- Carries a bought gauge cartridge that finds the zero position of a robot's wrist axis.
- Datum: the flat machined flange on which the holder stands. It is steel and may be tapped.
- A round rim, 192 mm across, turns past the holder. The notch in it lies 33 mm above the flange, and the cartridge must point squarely at it.
- Below the rim, on the same axis, a fixed round body 196 mm across rises 24 mm from the flange. The flange is 236 mm across.
- Cartridge: M8×1 thread 8 mm long, 12 mm hexagon, and a sprung pin that ends 16 mm from the hexagon's seat. At rest the pin's tip must stay 1 mm off the rim.
- Load: finger pressure from a dial gauge.
- The holder stays on the robot for life, in dust.
- One per robot, 300 a year.

Position counts here, not strength, so a plain block will do: 14 × 40 mm bright aluminium bar, sawn, milled to a height of 40 mm and drilled in a jig.

The M8×1 thread runs through the 14 mm thickness, 33 mm above the foot. The 16 mm pin then stands 2 mm out of the far side, which puts the block 3 mm from the turning rim with the pin 1 mm off it. The fixed body below the rim is 2 mm larger in radius, so the block clears it by 1 mm and must not grow thicker on that side. The 40 mm height gives the cartridge's hexagon a full seat.

Two M5 screws go down through the block, 13 mm to either side of the cartridge. Their heads sit in recesses 10 mm wide and 7 mm deep, so nothing stands above the top. That leaves 4 mm of metal between recess and cartridge thread, and 2 mm at the outer edges. The 5.5 mm screw holes let the block shift 0.25 mm to either side, which is 0.15° at the rim. So the axis's zero is set after the screws are tight. If they are ever loosened, the pin may find a zero up to 0.3° from the old one. The axis is then driven to the zero that its controller still holds, and the block is tightened where the pin sits deepest in the notch.

The model, in build123d:

```python
"""Tall gauge holder."""

import math
from collections import namedtuple
from build123d import *

CUT = Mode.SUBTRACT
CENTRE = [(0, 0)]
LEAD_IN = 0.5  # chamfer on the mouths of seats
PITCH = {3: 0.5, 4: 0.7, 5: 0.8, 6: 1, 8: 1.25, 10: 1.5, 12: 1.75, 16: 2, 20: 2.5, 24: 3}  # ISO 261
CLEAR = {3: 3.4, 4: 4.5, 5: 5.5, 6: 6.6, 8: 9, 10: 11, 12: 13.5, 16: 17.5, 20: 22, 24: 25}  # ISO 273
Holes = namedtuple("Holes", "kind plane spots d depth pitch lead through")


def facing(way, x=0, y=0, z=0):
    """The plane through a point that looks along a named axis."""
    normal = Vector(*((way[1] == a) * int(way[0] + "1") for a in "XYZ"))
    return Plane((x, y, z), (0, 1, 0) if way[1] == "X" else (1, 0, 0), normal)


def grid(xs, ys):
    return [(x, y) for x in xs for y in ys]


def passing(plane, spots, d, depth, lead=0):
    return Holes("drill", plane, spots, d, depth, 0, lead, True)


def tapped(plane, spots, m, depth, pitch=0, lead=0, through=False):
    return Holes("tap", plane, spots, m, depth, pitch or PITCH[m], lead, through)


def spot_face(plane, spots, d, lead):
    return Holes("spot", plane, spots, d, 0, 0, lead, False)


HOLDER_T, HOLDER_W, HOLDER_TOP, HOLDER_SPOTS = 14, 40, 7, grid([0], [-13, 13])  # a holder's x lies along its cartridge, away from the notch
TALL_AXIS = 33


def holder_holes(axis_h):
    top = facing("+Z", z=axis_h)
    return {"head recesses": spot_face(top, HOLDER_SPOTS, 10, HOLDER_TOP), "screws": passing(top, HOLDER_SPOTS, CLEAR[5], axis_h), "cartridge": tapped(facing("+X", HOLDER_T / 2, 0, axis_h), CENTRE, 8, HOLDER_T, pitch=1, through=True)}


def outline(corners):
    """A face through corners (x, y), or (x, y, radius) where it is rounded."""
    area = sum(a[0] * b[1] - a[1] * b[0] for a, b in zip(corners, [*corners[1:], corners[0]]))
    corners = corners if area > 0 else corners[::-1]
    points, ends, arcs = [Vector(c[:2]) for c in corners], [], []
    for k, (point, (_, _, radius, *_)) in enumerate(zip(points, ((*c, 0) for c in corners))):
        back, on = (points[k - 1] - point).normalized(), (points[(k + 1) % len(points)] - point).normalized()
        half = math.radians(back.get_angle(on)) / 2
        ends.append([point + way * (radius / math.tan(half)) for way in (back, on)])
        if radius:
            arcs.append(Edge.make_three_point_arc(ends[-1][0], point + (back + on).normalized() * (radius / math.sin(half) - radius), ends[-1][1]))
    return Face(Wire(arcs + [Edge.make_line(ends[k - 1][1], ends[k][0]) for k in range(len(ends))]))


def drill_size(holes):
    size = holes.d - holes.pitch - (holes.kind == "ream") * (0.2 if holes.d <= 13 else 0.5)
    return round(size + 0.001, 1) if size <= 13 else size


def drill_depth(holes):
    """How far the full diameter of the drill goes: past a blind thread or a reamed length."""
    return holes.depth + (0 if holes.through else {"tap": 2 * holes.pitch, "ream": 1}.get(holes.kind, 0))


def machine(*tables):
    """Cuts the seats and holes of these tables."""
    cutters = []
    for h in (h for table in tables for h in (table.values() if isinstance(table, dict) else table)):
        r = h.d / 2
        wall, cone = [(r, h.lead), (r, -h.depth)], 0
        if h.kind == "seat":
            wall = [(r + LEAD_IN, 0), (r, -LEAD_IN), (r, -h.depth)]
        if h.kind == "tap" and not h.through:
            wall += [(drill_size(h) / 2, -h.depth), (drill_size(h) / 2, -drill_depth(h))]
        if h.kind == "notch":
            cone = 0.3 * h.d
        if h.kind == "ream" and not h.through:
            wall, cone = [(r, h.lead), (r, -drill_depth(h)), (drill_size(h) / 2, -drill_depth(h))], 0.3 * drill_size(h)
        cutter = Solid.revolve(Plane.XZ * outline([(0, wall[0][1]), *wall, (0, wall[-1][1] - cone)]), 360, Axis.Z)
        cutters += [h.plane.location * Pos(x, y) * cutter for x, y in h.spots]
    add(cutters, mode=CUT)


axis_h = TALL_AXIS

with BuildPart() as holder:
    Box(HOLDER_T, HOLDER_W, axis_h + HOLDER_TOP, align=(Align.CENTER, Align.CENTER, Align.MIN))
    machine(holder_holes(axis_h))

result = holder.part
```
